Design the pane behind which a cleaning robot's front infrared sensor looks out. It should pass infrared and hide the sensor from view.

Take the robot's centre as datum, with z up from the floor. The pane closes an opening in the bumper, centred at z 50 straight ahead, about 84.1 wide and 20.6 high at the wall's inner face, with corners of about 7. That inner face is a cone: radius 172.2 at z 50, leaning inward by 0.6 degrees as it rises. The wall is 2.5 thick. The pane is fitted from inside.

The bumper can move back 3.5 mm. The sensor's front is then at y 161, across x ±26, and must not be touched. Expect daily knocks on the bumper, dust and wet cloths. Volume is 200,000 a year.

Polycarbonate suits this pane: it takes knocks, and a dark grade can pass infrared while it looks black. It is injection moulded.

I put it against the inside of the wall, so the 2.5 mm of bumper around the opening meets furniture first. The outline is 90 x 26 mm with 9.5 mm corners. That overlaps the opening by at least 2.7 mm all round, enough for a bonded edge.

The pane follows the wall's cone. A flat one 90 mm wide would stand off a 172 mm radius by 45² / (2 x 172) = 5.9 mm, so it couldn't be bonded along its edge. An even 1.5 mm thickness keeps the beam from being bent differently across the width. With the bumper pushed back, the pane's inner face is at y 165 in front of the sensor's ends, 4 mm clear of them. The parting line follows the curve, so no slide is needed.

The model, in CadQuery:

```python
"""Front window."""

from math import radians, tan
import cadquery as cq

DRAFT = 0.6
LEAN = tan(radians(DRAFT))
WALL = 2.5
BODY_R = 175
SKIRT_Z = 18
FRONT_WINDOW = (0, 50, 84, 20)  # x, z, width, height


def wall_r(z):
    return BODY_R - LEAN * (z - SKIRT_Z)


def window_outline(window, start, end, more=0):
    """The window's rounded outline, extruded along y from start to end."""
    x, z, width, height = window
    return (
        cq.Workplane("XZ", origin=(x, start, z))
        .rect(width + 2 * more, height + 2 * more)
        .extrude(start - end)
        .edges("|Y")
        .fillet(6.5 + more)
    )


def lens(outline):
    """A pane that lies on the inside of the bumper."""
    outer = [(wall_r(z) - WALL, z) for z in (20, 75)]
    return (
        cq.Workplane("XZ")
        .polyline(outer + [(r - 1.5, z) for r, z in outer[::-1]])
        .close()
        .revolve(360, (0, 0), (0, 1))
        .intersect(outline)
    )


def make_front_window():
    return lens(window_outline(FRONT_WINDOW, 150, 180, 3))


result = make_front_window()
```
